A fixed camera in a drone's nose needs a mount that also fills the window round it and shades the lens. Taking the front face of the camera's board as datum and the lens axis as centre, the board is 16.4 × 9 mm and 0.8 mm thick, with holes for 1.7 × 5 mm screws 6.3 mm to each side, and its 8.6 mm barrel reaches 9.8 mm forward; the window is 18 × 16 mm with 2 mm corners, entered from behind, in a 1.2 mm wall whose inside lies about 5 mm ahead of the datum at the window's foot and 6.5 mm at its top; two posts in the body offer upright 1.7 mm screws 11.8 mm to each side and 2.5 mm behind the datum, their tops 0.8 mm below the axis. The camera weighs under 2 g, and 50,000 mounts are needed a year at a low tool cost.

With under 2 g to carry, the load sets nothing; fit and tool cost do. ABS is injection moulded along the lens axis in a tool without slides.

The body is 17.6 × 15.6 mm at its back, which leaves 0.2 mm all round in the window, and tapers forward. Its side walls are 1.2 mm. The front round the hood is flat, 6.8 mm ahead of the datum; it is 1.2 mm thick too and reaches 0.3 mm into the window at the top, while at the foot it stands about 0.6 mm proud of the wall. Over the same hollow, a front curved to a radius of 12 mm and 8.8 mm ahead at its middle would be up to 3.2 mm thick beside the hood, where it would sink and cool slowly. At its top edge the curve would end 6.0 mm ahead of the datum, 0.5 mm short of the window's wall. An 8.8 mm bore takes the barrel. The hood ends 10.2 mm ahead of the datum, 0.4 mm beyond the lens, so the glass doesn't touch a flat surface first.

Two blocks inside carry 1.3 mm pilot holes for the camera's screws. Ears 1.6 mm thick reach out and back to the posts. The upright screws would need cross holes, and cross holes would need slides. The ears therefore have 2 mm slots open to the rear, which the same mould opening forms.

The model, in CadQuery:

```python
"""Camera holder. The lens looks along +z; z = 0 is the back of its body, where the board's front face lies.

Constants that end in _Y are places along the drone, whose nose points to -y; the board's front face is at -41 there.
"""

import math
import cadquery as cq

WALL = 1.2
DRAFT, SKIN_DRAFT = 1, 2
WINDOW_W = 18
WINDOW_H = 16
WINDOW_R = 2
PILOT_D = 1.3
CLEAR_D = 2
HOLDER_FRONT_Y, HOLDER_BACK_Y, HOLDER_GAP = -47.8, -41, 0.2
HOOD_W, HOOD_H, HOOD_Y, HOOD_R, HOOD_WALL = 13.8, 11.2, -51.2, 2, 1.1
EAR_X, EAR_T, EAR_FRONT_Y, EAR_BACK_Y, EAR_SCREW_X, EAR_SCREW_Y = 14.2, 1.6, -44.4, -36.4, 11.8, -38.5
BARREL_D = 8.6
CAMERA_SCREW_X = 6.3


def post(x, y, d, tip_z, root_z, draft=DRAFT):
    """An upright boss or core pin, d across at its tip and wider at its root."""
    height = abs(root_z - tip_z)
    root_r = d / 2 + height * math.tan(math.radians(draft))
    return cq.Workplane(obj=cq.Solid.makeCone(d / 2, root_r, height, cq.Vector(x, y, tip_z), cq.Vector(0, 0, root_z - tip_z)))


def pilot(x, y, floor_z, mouth_z, d=PILOT_D):
    """A cored hole for a thread-forming screw."""
    return post(x, y, d, floor_z, mouth_z, DRAFT / 2)


def rib(x0, x1, y0, y1, tip_z, root_z, draft=DRAFT / 2):
    """An upright rib or pocket with these edges at its tip, wider at its root."""
    grow = 2 * abs(root_z - tip_z) * math.tan(math.radians(draft))
    plane = cq.Plane(((x0 + x1) / 2, (y0 + y1) / 2, root_z), (1, 0, 0), (0, 0, tip_z - root_z))
    return (
        cq.Workplane(plane)
        .rect(abs(x1 - x0) + grow, abs(y1 - y0) + grow)
        .extrude(abs(root_z - tip_z), taper=draft)
    )


def rounded_rect(w, h, r):
    return cq.Sketch().rect(w, h).vertices().fillet(r)


def holder_outline():
    return WINDOW_W - 2 * HOLDER_GAP, WINDOW_H - 2 * HOLDER_GAP


width, height = holder_outline()
depth, hood = HOLDER_BACK_Y - HOLDER_FRONT_Y, HOLDER_BACK_Y - HOOD_Y

part = cq.Workplane("XY").placeSketch(rounded_rect(width, height, WINDOW_R)).extrude(depth, taper=DRAFT / 2)
part = part.union(
    cq.Workplane("XY", origin=(0, 0, depth - 1))
    .placeSketch(rounded_rect(HOOD_W + 0.3, HOOD_H + 0.3, HOOD_R))
    .extrude(hood - depth + 1, taper=SKIN_DRAFT)
)

for ear_end in (EAR_FRONT_Y, EAR_BACK_Y):
    part = part.union(
        cq.Workplane("XY")
        .workplane(invert=ear_end > HOLDER_BACK_Y)
        .pushPoints([(side * (EAR_X + width / 2 - 0.3) / 2, 0) for side in (-1, 1)])
        .rect(EAR_X - width / 2 + 0.3, EAR_T)
        .extrude(abs(HOLDER_BACK_Y - ear_end), taper=DRAFT / 2)
    )

# the screws' slots open to the rear, so that the mould needs no slide
part = part.cut(
    cq.Workplane("XZ")
    .pushPoints([(side * EAR_SCREW_X, HOLDER_BACK_Y - EAR_SCREW_Y - CLEAR_D) for side in (-1, 1)])
    .slot2D(3 * CLEAR_D, CLEAR_D, 90)
    .extrude(EAR_T, both=True)
)

# the flat front is as thick as the walls
part = part.cut(
    cq.Workplane("XY")
    .placeSketch(rounded_rect(width - 2 * WALL, height - 2 * WALL, WINDOW_R - 1))
    .extrude(depth - WALL, taper=DRAFT / 2)
)

for side in (-1, 1):
    part = part.union(rib(side * (CAMERA_SCREW_X - 1.65), side * (width / 2 - 0.6), -1.7, 1.7, 0, depth - 1))
    part = part.cut(pilot(side * CAMERA_SCREW_X, 0, 4.9, 0))

part = part.cut(
    cq.Workplane(cq.Plane((0, 0, hood), (1, 0, 0), (0, 0, -1)))
    .placeSketch(rounded_rect(HOOD_W - 2 * HOOD_WALL, HOOD_H - 2 * HOOD_WALL, HOOD_R - HOOD_WALL))
    .extrude(hood - depth, taper=DRAFT)
)
part = part.cut(cq.Workplane("XY").circle(BARREL_D / 2 + 0.1).extrude(hood))

result = part
```
